- Carries three bristle tufts that sweep dirt from the edge of a room toward a robot vacuum's inlet.
- Datum: floor level, on the vertical drive axis.
- Drive: a 5.5 mm square post from 11.0 down to 6.8 mm, with a hole for an ST2.2 screw from below. It turns anticlockwise, seen from above.
- The robot's underside is at 11 mm, with a 15 mm opening round the post. A fixed seal ends at 11.1 mm.
- Tufts: 2.4 mm in diameter, gripped over 7 mm. They leave the hub at a radius of 20 mm and a height of 5 mm, sloping down by 11 degrees, and trail the turning.
- Torque: 0.04 N m running, 0.18 N m when jammed.
- It meets door sills up to 15 mm high and must give way to them.
- The owner replaces it with a screwdriver.
- 150,000 a year.

A rigid hub only 3 mm above the floor would strike every sill, so the arms themselves must bend. I mould the hub in TPU and drill the three tuft holes afterwards, since they slope and would each need a slide.

The core is 11 mm across and ends at 10.8 mm, 0.3 mm under the seal. A square socket of 5.66 mm takes the post. Below it a 1.5 mm web carries the screw's head, which is sunk in a 4.8 mm bore.

Three arms, 4.2 mm wide and 5.7 mm high, reach to a radius of 20 mm. They are set 3 mm to the trailing side of the axis. The holes are 2.4 mm in diameter and 8.5 mm deep, longer than the grip, with at least about 0.7 mm of wall round them. A thin disc of 22 mm diameter joins the arms at their tops and covers the opening in the floor.

The part in CadQuery (millimetres):

```python
"""Right brush hub."""

import cadquery as cq

DRAFT = 0.6
CLEAR = 2.5
FLOOR_Z = 11
POST_AF = 5.5
SIDE_ARM_R = 20
SIDE_ARM_OFFSET = 3
BRISTLE_Z = 5
BRISTLE_SLOPE = 11
BRISTLE_D = 2.4
BRISTLE_HOLE = 8.5


def turned(profile):
    """A revolve about z of corners (r, z)."""
    return cq.Workplane("XZ").polyline(profile).close().revolve(360, (0, 0), (0, 1))


def bristle_place(arm, side=1):
    """Where a tuft leaves its arm, with z along the tuft. The arms trail their turning."""
    return cq.Location((0, 0, 0), (0, 0, 1), 120 * arm) * cq.Location(
        (SIDE_ARM_R, -side * SIDE_ARM_OFFSET, BRISTLE_Z), (0, 1, 0), 90 + BRISTLE_SLOPE
    )


BRUSH_Z, BRUSH_DISC_Z, BRUSH_SEAT_Z = 3.1, 8.8, 6.8


def brush_hub_blank(side):
    half = POST_AF / 2 + 0.08
    hub = turned([
        (0, BRUSH_Z),
        (5.4, BRUSH_Z),
        (5.5, BRUSH_DISC_Z),
        (11, BRUSH_DISC_Z),
        (11, BRUSH_DISC_Z + 1),
        (5.5, BRUSH_DISC_Z + 1.4),
        (5.4, FLOOR_Z - 0.2),
        (0, FLOOR_Z - 0.2),
    ])
    side_arm = (
        cq.Workplane("XY", origin=(0, 0, BRUSH_DISC_Z))
        .center((2 + SIDE_ARM_R) / 2, -side * SIDE_ARM_OFFSET)
        .rect(SIDE_ARM_R - 2, 4.2)
        .extrude(BRUSH_Z - BRUSH_DISC_Z, taper=DRAFT)
    )
    for arm in range(3):
        hub = hub.union(side_arm.rotate((0, 0, 0), (0, 0, 1), 120 * arm))

    socket = (
        cq.Workplane("XY", origin=(0, 0, FLOOR_Z))
        .placeSketch(cq.Sketch().rect(2 * half, 2 * half).vertices().fillet(0.4))
        .extrude(BRUSH_SEAT_Z - FLOOR_Z, taper=DRAFT)
    )
    bottom = cq.Workplane("XY", origin=(0, 0, BRUSH_Z))
    return (
        hub.cut(socket)
        .cut(bottom.circle(CLEAR / 2).extrude(BRUSH_SEAT_Z - BRUSH_Z))
        .cut(bottom.circle(4.8 / 2).extrude(BRUSH_SEAT_Z - 1.5 - BRUSH_Z))
    )


side = 1

bristle_hole = turned([
    (0, -BRISTLE_HOLE - 0.3 * BRISTLE_D),  # drill point
    (BRISTLE_D / 2, -BRISTLE_HOLE),
    (BRISTLE_D / 2, 1),
    (0, 1),
]).val()

result = brush_hub_blank(side)
for arm in range(3):
    result = result.cut(cq.Workplane(obj=bristle_hole.moved(bristle_place(arm, side))))
```
